The outer half of a magnetic coupling turns at up to 710 rpm in a sealed, potted jacket. This part carries the magnets and closes their flux.
- It sits in a titanium rotor tube of 112 mm bore and 3 mm wall, and passes all torque to it.
- It holds two rows of twelve arc magnets of alternating poles, end to end. Each is 85 mm long, 27° wide, 95.3 mm on the inside and 103.9 mm on the outside. The first is centred at 0°, and both rows stand in line.
- Magnets slide in from one end and are then potted.
- Torque reaches 270 Nm when the coupling slips.
- Nothing may stand inside 95 mm, where a liner runs.
- 60 a year. No water reaches it.

Flux decides the material. Mild steel S235 carries more than stainless grades, and sealed in resin it can't rust. The ring is turned from tube, 170 mm long to match two magnets.

Behind the magnets 4 mm of steel remain, between the 104 mm bore and the outside. That is too little for all the flux: half of each N48SH magnet, 12 mm wide at about 0.8 T, asks for 2.4 T in the steel, which saturates near 2 T. The rest strays outside, so the slip torque may fall short of 270 Nm and must be measured. To close the flux, the tube must be bored to 114 mm, which leaves it a 2 mm wall, and the ring ground to 114.09 mm: 5 mm of steel then carry 1.9 T. The thinner tube grips with about 1 MPa, which still holds some 500 Nm.

Twelve ribs, 2.4 wide and 1.2 high, stand in the 3° gaps between magnets. They set the spacing, keep neighbours, which attract each other, apart until the resin is hard, and back up the glue. Even alone they would see only about 2 MPa at 270 Nm. Broaching cuts all grooves straight through, so both rows line up.

The outside is ground to 112.09 mm and shrunk into the tube. Even 0.04 mm of interference presses with about 1.5 MPa, which holds some 700 Nm at a friction of 0.15. No key is needed. One end has a 1 mm lead-in.

The part in CadQuery (millimetres):

```python
"""Back iron. The outer magnets slide in between its ribs, both rows in the same grooves."""

import cadquery as cq

shrink = 0.09
edge = 0.5
lead_in = 1
poles, magnet_x, magnet_l = 12, 771, 85
magnet_end = magnet_x + 2 * magnet_l
iron_bore = 104
iron_d = 112
rib_w, rib_h = 2.4, 1.2

length = magnet_end - magnet_x
iron = (
    cq.Workplane("XY")
    .circle((iron_d + shrink) / 2)
    .circle(iron_bore / 2 - rib_h)
    .extrude(length)
    .faces("<Z").edges().chamfer(edge)
    .faces(">Z").edges(cq.selectors.RadiusNthSelector(0)).chamfer(edge)
    .faces(">Z").edges(cq.selectors.RadiusNthSelector(-1)).chamfer(lead_in)
)

ribs = (
    cq.Workplane("XY")
    .polarArray(iron_bore / 2, 180 / poles, 360, poles)
    .rect(4 * rib_h, rib_w)
    .extrude(length)
)
grooves = cq.Workplane("XY").circle(iron_bore / 2).extrude(length).cut(ribs)

result = iron.cut(grooves)
```
